A belt on one side of a robot's wrist drives a gear unit on the other side. This shaft joins them, running inside another, hollow shaft. Positions in mm from the middle of the belt pulley, towards the gear.

- Pulley: bore 6 with a 2 mm keyway, 8 wide.
- Ball bearing 6 × 13 × 5, from 5 to 10.
- Hollow shaft: bore 6.6, from 12 to 47, turning independently.
- Gear's input hub: bore 6 with a 2 mm keyway, from 66.5 to 86. Its own bearing locates the shaft lengthwise.
- Peak torque 0.5 N m, at up to 5,200 rpm, reversing.
- No play at either hub.
- Bearing and pulley are fitted over the free end. 1,000 a year.

The hollow shaft's bore rules out anything thicker than about 6 mm, so I keep one plain diameter from end to end. Bright C45 bar is faced to 86.5 mm, chamfered and ground to Ø5.97. With no shoulders, the hollow shaft, bearing and pulley all slide on from one side. The gap in the hollow shaft is 0.3 mm all round.

Torsion is 500 / 41.8 = 12 MPa in the plain shaft; even three times that at the key seats is low for C45. Between the hubs the shaft winds up by 0.2°, which the gear behind it divides down.

Each hub gets a key of 2 × 2 × 6 in a milled seat 1.2 mm deep, at 0 and at 72.5 mm. A key alone would rattle on every reversal. The shaft is therefore 0.03 mm under the 6 mm bores, which leaves a film for retaining compound: the compound takes out the play, and the key is there if it lets go. The ball bearing's inner ring has the same 0.03 mm and no key, so it is bonded too; loose, it would creep round the shaft and wear it.

The model, in FreeCAD:

```python
"""A5 input shaft, along z. The middle of the belt pulley is at z = 57, and the gear lies towards -z."""

import FreeCAD as App
import Part
from FreeCAD import Vector

CHEEK_Y = 41
FLAT_OUT = 25
A5_SEAT = CHEEK_Y + 1.5 - FLAT_OUT
PULLEY_W = 8
A5_BELT_Y = -57
SMALL_KEY, KEY_SUNK = (2, 2, 6), 1.2
BOND = 0.03
X, Z, ORIGIN = Vector(1, 0, 0), Vector(0, 0, 1), Vector(0, 0, 0)


def turned(profile):
    """Revolves (radius, height) corners about the z axis."""
    points = [Vector(r, 0, h) for r, h in profile]
    section = Part.Face(Part.makePolygon(points + points[:1]))
    return section.revolve(ORIGIN, Z, 360)


A5_END = PULLEY_W / 2 - A5_BELT_Y
HUB_KEY = -2
THIN_R = 3 - BOND / 2
A5_SHAFT = [(0, -A5_SEAT - 8), (2.5, -A5_SEAT - 8), (THIN_R, -A5_SEAT - 7.5), (THIN_R, A5_END - 0.3), (2.7, A5_END), (0, A5_END)]
A5_KEYS = [(-A5_SEAT - HUB_KEY, 3), (-A5_BELT_Y, 3)]


def key_place(z, radius):
    return Vector(radius - KEY_SUNK, 0, z)


def make_key(w, h, length):
    """A round-ended key, long in z, that rises along x."""
    r = w / 2
    s = length / 2 - r
    a, b = Vector(0, -r, -s), Vector(0, -r, s)
    c, d = Vector(0, r, s), Vector(0, r, -s)
    slot = Part.Wire([
        Part.LineSegment(a, b).toShape(),
        Part.Arc(b, Vector(0, 0, s + r), c).toShape(),
        Part.LineSegment(c, d).toShape(),
        Part.Arc(d, Vector(0, 0, -s - r), a).toShape(),
    ])
    return Part.Face(slot).extrude(X * h)


shaft = turned(A5_SHAFT)
for key in A5_KEYS:
    shaft = shaft.cut(make_key(*SMALL_KEY).translated(key_place(*key)))

result = shaft
Part.show(result)
```
